A drone's camera tilts through 145° in a fork, driven from one side; this part is the plain pivot on the other side, lets out a bundle of three 0.4 mm leads and a flexible circuit 0.6 mm wide and 0.3 mm thick, whose plugs are already fitted, and ends the tilt before the leads wind up. Take the fork's outer face as datum: the fork is 1.5 mm thick, with a 3.5 mm hole on the axis, a 1.8 mm hole 4.3 mm in front of it and a 1.6 mm slit running down from the axis, and a cover's inner face lies 1.8 mm outside. The camera's end wall runs from 1.8 to 4.4 mm inside, with a 3.54 mm bore and, on a 4.3 mm radius, an arc-shaped groove 2 mm wide and 1.3 mm deep that ends just past the travel. The motor can push with 6 mN·m, and 60,000 are wanted yearly for outdoor use.

The leads can't be threaded, so the pivot has to open sideways. I make it a hollow bush with a 1.7 mm bore and a slit 1 mm wide along its whole length, in line with the fork's slit. Acetal runs dry in the camera's bore, and a moulding gives all the features at once.

The shank is 3.56 mm in the fork's 3.5 mm hole; the slit lets it spring in and grip. Further in it steps down to about 3.3 mm, so the camera turns freely.

A short arm on the head carries a 1.7 mm peg through the fork's second hole into the groove. It keys the bush and is the tilt's hard stop. The motor's 6 N·mm at 4.3 mm press on it with 1.4 N. The fork's 1.8 mm hole is loose round it, so it bends from the head: with the groove's push about 2.35 mm down, that makes about 7 MPa, still little for acetal. Above the peg a pillar rises to 1.7 mm, 0.1 mm under the cover, which so keeps the bush from creeping out.

CAD program (CadQuery, mm):

```python
"""Pivot bush. The hollow, slit idle pivot through which the camera's leads leave; z = 0 is the fork's outer face; +z points outward, -y to the front and -x down."""

import math
import cadquery as cq

WALL = 1.0
DRAFT = 0.6
DRUM_HALF = 10.7
FORK_HALF = 11
LINK_SHEET = 1.5
CAP_RAISED = 15.3
GIMBAL_SCREW_R = 4.3
LINK_HOLE = 3.5
CABLE_SLIT = 1
TILT_PEG = 1.7
TILT_GROOVE = (2, 1.3)


def lean(height, degrees=DRAFT):
    return height * math.tan(math.radians(degrees))


def post(at, d, z0, z1, draft=DRAFT):
    """A round boss of diameter d at its start; it narrows toward its end by the draft."""
    height = abs(z1 - z0)
    way = cq.Vector(0, 0, 1 if z1 > z0 else -1)
    return cq.Workplane(obj=cq.Solid.makeCone(d / 2, d / 2 - lean(height, draft), height, cq.Vector(*at, z0), way))


r, peg = LINK_HOLE / 2, (0, -GIMBAL_SCREW_R)
bush = (
    cq.Workplane("XZ")
    .polyline([(0.85, 0.8), (2.7, 0.8), (2.7, 0), (r + 0.03, 0), (r + 0.03, -LINK_SHEET), (r - 0.08, -LINK_SHEET - 0.2), (r - 0.1, -4.3), (0.85, -4.3)])
    .close()
    .revolve(360, (0, 0, 0), (0, 1, 0))
)
# the peg that keys it in the fork and stops the tilt; the fork's cap holds its head down
bush = (
    bush
    .union(cq.Workplane("XY").box(2.2, -2 - peg[1], 0.8, centered=(True, False, False)).translate((0, peg[1], 0)))
    .union(post(peg, 2.6, 0, CAP_RAISED - WALL - FORK_HALF - LINK_SHEET - 0.1))
    .union(post(peg, TILT_PEG, 0.1, DRUM_HALF - FORK_HALF - LINK_SHEET - TILT_GROOVE[1] + 0.2))
    .cut(cq.Workplane("XY").box(5, CABLE_SLIT, 8, centered=(False, True, False)).translate((-5, 0, -6)))
)

result = bush
```
